A folding arm of a spraying drone is a tube with a 27 mm bore, and its leads leave at the hinge end: two silicone wires about 4.5 mm thick and two thin signal wires, all in a braid. This piece sits in the tube's end, holds the leads there so that folding doesn't pull on the electronics further out, and keeps spray and dust out of the tube. A 3 mm bolt crosses the bore 26 mm in from the end. The leads are threaded before their plugs go on. It meets pesticide mist and -10 to 50 °C, and 36,000 are wanted yearly.

A plain rubber ring does all of this. EPDM stands weather and water-based sprays, and it can be cut from sheet on a steel-rule die, which needs no mould.

The outside is 27.8 mm, 0.8 mm over the bore, so the ring stays in by its own squeeze and needs no glue. The hole is 8 mm. Two 4.5 mm wires side by side need 9 mm, so the rubber stretches round them and grips. No slit is needed, as the leads go through bare.

Eight millimetres of thickness keep the ring from tipping in the tube and end well short of the bolt. The seal between the round hole and the bundle isn't perfect; it keeps out mist, not standing water.

The part in FreeCAD (millimetres):

```python
"""Cable bung."""

import FreeCAD as App
import Part
from FreeCAD import Vector

BUNG_D, BUNG_BORE, BUNG_T = 27.8, 8, 8  # grips the arm's leads at the fold and shuts the tube


def ring(outer, inner, low, high):
    base = Vector(0, 0, low)
    return Part.makeCylinder(outer / 2, high - low, base).cut(Part.makeCylinder(inner / 2, high - low, base))


bung = ring(BUNG_D, BUNG_BORE, 0, BUNG_T)

result = bung
Part.show(result)
```
